A heavy slide runs on two profile rails along a welded base. This part is the seat between one rail and its base tube.

- Tube: 120 mm wide, 8 mm wall, top flat for 88 mm.
- Rail: 45 mm wide and 1,950 mm long, with M12 screws every 105 mm, the first 30 mm from the end. The screws are 40 mm long and their heads bear 21 mm above the rail's underside.
- The rail's underside lies 20 mm above the tube and must be straight and located sideways along its whole length.
- The running blocks pass 8 mm above the rail's underside.
- One block presses with 27 kN or pulls up with 18 kN.
- Number needed: 48 a year.

Neither a sawn tube nor a welded frame is straight enough for a rail, so the seat must be cut after welding. I weld on S355 flat bar, 70 x 25 mm and as long as the rail. Its width leaves 9 mm of flat tube on each side for the weld.

After stress relief, 5 mm is milled off to make the seat at 20 mm. The 12.5 mm strip left along one edge is the shoulder that the rail is pushed against. It stands 5 mm high, 3 mm below the blocks.

Nineteen M12 threads follow the rail's pitch. Each screw reaches 19 mm into the pad, about one and a half diameters, which suits the upward pull.

The model, in CadQuery:

```python
"""Lower pad."""

import cadquery as cq


def row(count, pitch):
    return [(k - (count - 1) / 2) * pitch for k in range(count)]


def grid(xs, ys):
    return [(x, y) for x in xs for y in ys]


GUIDE = {
    45: dict(rail=(45, 38), pitch=105, screw=12, head=(20, 17), block=(187, 120, 60), body=140, waist=86, gap=8, flange=22, holes=(80, 100), thread=12, pad=(70, 20), bar=25),
    35: dict(rail=(34, 29), pitch=80, screw=8, head=(14, 12), block=(112, 100, 48), body=84, waist=70, gap=7.5, flange=18, holes=(62, 82), thread=10, pad=(60, 16), bar=20),
}
LOWER_RAIL_L = 1950
SIT = (True, True, False)


def rail_screws(size, length):
    pitch = GUIDE[size]["pitch"]
    return grid(row(int((length - 40) // pitch) + 1, pitch), [0])


size = 45
length = LOWER_RAIL_L

(w, t), rail_w, high = GUIDE[size]["pad"], GUIDE[size]["rail"][0], GUIDE[size]["bar"]
seat = (
    cq.Workplane("XY")
    .box(length, w, high - t, centered=SIT)
    .translate((0, (rail_w - w) / 2, t))
)

result = (
    cq.Workplane("XY")
    .box(length, w, high, centered=SIT)
    .cut(seat)
    .faces("<Z")
    .workplane(origin=(0, 0, 0))
    .pushPoints(rail_screws(size, length))
    .hole(GUIDE[size]["screw"])
)
```
